Centre block of a two-wheel bogie that rocks on a fixed 20 mm shaft. Datums: the pivot axis, and the block's inner face, which runs 3 mm from its neighbour.

- Bearings: two 6004 (20 × 42 × 12) with a 23 mm spacer between. The stack starts 2.5 mm outboard of the inner face; a DIN 472 42 × 1.75 circlip closes it.
- Legs: two 32 mm tubes, welded on, sloping down 33.7° fore and aft. Their axes lie 20 mm from the inner face and pass 18 mm above the pivot; each tube starts 35 mm along from there. Side flats, 29 mm apart, run 5.5 mm from the end.
- Stop: a 10 mm pin at 29 mm radius reaches 6.5 mm past the inner face. With the bogie level it lies rearward, 22.1° above horizontal. Swing: 24° nose down, 36° up. Pin load: 5.9 kN.

Two a year, one for each side.

Two blocks don't justify two designs, so I make one shape for both sides. That is why the inner face has two curved stop slots, mirror images, of which each bogie uses one. A slot is 10.4 mm wide and 7 mm deep, so the pin clears its floor by 0.5 mm. The pin presses on its wall with 5,900 / (10 × 6.5) = 91 MPa.

The weak spot is the inner bearing. The pin pushes 40.25 mm inboard of the outer bearing's middle, and the bearings' middles are 35 mm apart, so the inner one takes 5.9 × 40.25 / 35 = 6.8 kN. If the bogie lands on its rear wheel with 800 N, 56.5 mm outboard of the outer bearing, that adds 0.8 × 56.5 / 35 = 1.3 kN, about 8 kN in all. A 6004 is rated for 5 kN at rest, so a hard landing on the stop can dent its rings. After one, lift the wheels, swing the bogie by hand, and change the bearing if it feels rough.

The block is milled from 6061, 40 mm thick, which centres it on the legs. Bearings and circlip need more depth than that, so a 50 mm boss stands 14 mm proud outboard. A 2.5 mm lip at the inner face stops the outer rings.

Sockets 5 mm deep, with flats, locate the tubes for welding. Welding pulls the block, so the 42 mm bearing bore is finished afterwards. A pocket in the top, 44 × 24 and 10 mm deep, saves weight and leaves 6 mm over the bore.

CAD program (CadQuery, mm):

```python
"""Bogie hub."""

import math
import cadquery as cq

DECK_Z = 300  # top of rails and cross members
RAIL = 40
LEAD_IN = 0.5
WHEEL_R = 108
MID_AXLE = (345, WHEEL_R)
FRONT_AXLE = (725, WHEEL_R)
ROCKER_PIVOT = (322, DECK_Z - RAIL / 2)
BOGIE_PIVOT = ((MID_AXLE[0] + FRONT_AXLE[0]) / 2, 213)
BOGIE_RANGE = (-24, 36)  # nose down, the middle actuator comes up under the rocker's hub
HUB_W = 40
HUB_BELLY = 26
HUB_TOP = 37
TUBE_RISE = 18  # the tubes' axes pass this far above the pivots
FACE_AT = 40
FACE_W = 42
SOCKET_D, SOCKET_FLATS, SOCKET_CORNER, SOCKET_DEPTH = 32.2, 29.1, 3.5, 5
HUB_CORNER = 3
BOSS_D, BOSS_H = 50, 14
HUB_POCKET = (44, 24, 10, 5)  # in the bogie hub's top: length, width, depth, corner


def tube_slope(pivot, end):
    """Slope of a tube's axis, from above the pivot down to its far end."""
    span = math.dist(pivot, end)
    slope = math.atan2(pivot[1] - end[1], abs(pivot[0] - end[0])) + math.asin(TUBE_RISE / span)
    return math.degrees(slope)


def polar(radius, angle, centre=(0, 0)):
    return centre[0] + radius * math.cos(math.radians(angle)), centre[1] + radius * math.sin(math.radians(angle))


ARM_SLOPE = tube_slope(ROCKER_PIVOT, BOGIE_PIVOT)
BOGIE_SLOPE = tube_slope(BOGIE_PIVOT, FRONT_AXLE)
PIVOT_BEARING = (20, 42, 12, 27)  # 6004: bore, outside, width, inner ring; with the bogie clear of its stop, a 1 kN strike on a wheel puts 2.6 of its 5 kN on it; a landing on the stop puts up to 8 kN on the inner one
SHOULDER_D, SHOULDER_T = 37, 2.5
PIVOT_SPACER_L = 23
PIVOT_STACK = 2 * PIVOT_BEARING[2] + PIVOT_SPACER_L
CLIP_D = 44.5
CLIP_GROOVE = 1.85
STOP_R = 29
STOP_PIN = (10, 30)
STOP_SLOT = 10.4
BOGIE_STOP_DEPTH = 7


def hub_face(slope):
    """Where a tube meets a hub that has Y up and Z outboard; the place's Z runs along the tube."""
    x, y = polar(FACE_AT, -slope, polar(TUBE_RISE, 90 - slope))
    along = polar(1, -slope)
    return cq.Plane(origin=(x, y, HUB_W / 2), xDir=(0, 0, 1), normal=(along[0], along[1], 0))


def hub_corners(slope):
    middle = polar(FACE_AT, -slope, polar(TUBE_RISE, 90 - slope))
    return [(12, -HUB_BELLY), polar(-FACE_W / 2, 90 - slope, middle), polar(FACE_W / 2, 90 - slope, middle)]


def both_halves(points):
    return points + [(-x, y) for x, y in reversed(points)]


STOP_PLAY = math.degrees((STOP_SLOT - STOP_PIN[0]) / 2 / STOP_R)
BOGIE_SLOT = (ARM_SLOPE + BOGIE_RANGE[0] + STOP_PLAY, ARM_SLOPE + BOGIE_RANGE[1] - STOP_PLAY)


def stop_slot(ends, depth):
    start, end = ends
    middle = (start + end) / 2
    inner, outer = STOP_R - STOP_SLOT / 2, STOP_R + STOP_SLOT / 2
    return (
        cq.Workplane("XY")
        .moveTo(*polar(outer, start))
        .threePointArc(polar(outer, middle), polar(outer, end))
        .threePointArc(polar(STOP_SLOT / 2, end + 90, polar(STOP_R, end)), polar(inner, end))
        .threePointArc(polar(inner, middle), polar(inner, start))
        .threePointArc(polar(STOP_SLOT / 2, start - 90, polar(STOP_R, start)), polar(outer, start))
        .close()
        .extrude(depth)
    )


def socket(place):
    """The room for a tube's end, down from the place's z = 0; X runs across the flats."""
    outline = (
        cq.Sketch()
        .circle(SOCKET_D / 2)
        .rect(SOCKET_FLATS, 2 * SOCKET_D, mode="i")
        .vertices()
        .fillet(SOCKET_CORNER)
        .reset()
    )
    room = cq.Workplane(place).placeSketch(outline).extrude(-SOCKET_DEPTH)
    flare = cq.Workplane(place).workplane(offset=-LEAD_IN).placeSketch(outline).extrude(LEAD_IN, taper=-45)
    return room.union(flare)


# boss, bearing bore with shoulder and circlip groove
bogie_hub = (
    cq.Workplane("XY")
    .polyline(both_halves([*hub_corners(BOGIE_SLOPE), (32, HUB_TOP)]))
    .close()
    .extrude(HUB_W)
    .edges("|Z")
    .fillet(HUB_CORNER)
    .union(cq.Workplane("XY").circle(BOSS_D / 2).extrude(HUB_W + BOSS_H))
    .faces(">Z")
    .workplane(origin=(0, 0, 0))
    .cboreHole(SHOULDER_D, PIVOT_BEARING[1], HUB_W + BOSS_H - SHOULDER_T)
    .faces(">Z")
    .edges(cq.selectors.RadiusNthSelector(0))
    .chamfer(LEAD_IN)
    .cut(
        cq.Workplane("XY", origin=(0, 0, SHOULDER_T + PIVOT_STACK))
        .circle(CLIP_D / 2)
        .extrude(CLIP_GROOVE)
    )
)

# Two slots, so that one hub serves the left and the right side.
slot = stop_slot(BOGIE_SLOT, BOGIE_STOP_DEPTH)
bogie_hub = bogie_hub.cut(slot).cut(slot.mirror("YZ"))

tube_end = socket(hub_face(BOGIE_SLOPE))
bogie_hub = bogie_hub.cut(tube_end).cut(tube_end.mirror("YZ"))

length, width, depth, corner = HUB_POCKET
pocket = (
    cq.Workplane("XZ", origin=(0, HUB_TOP, HUB_W / 2))
    .rect(length, width)
    .extrude(depth)
    .edges("|Y")
    .fillet(corner)
)

result = bogie_hub.cut(pocket)
```
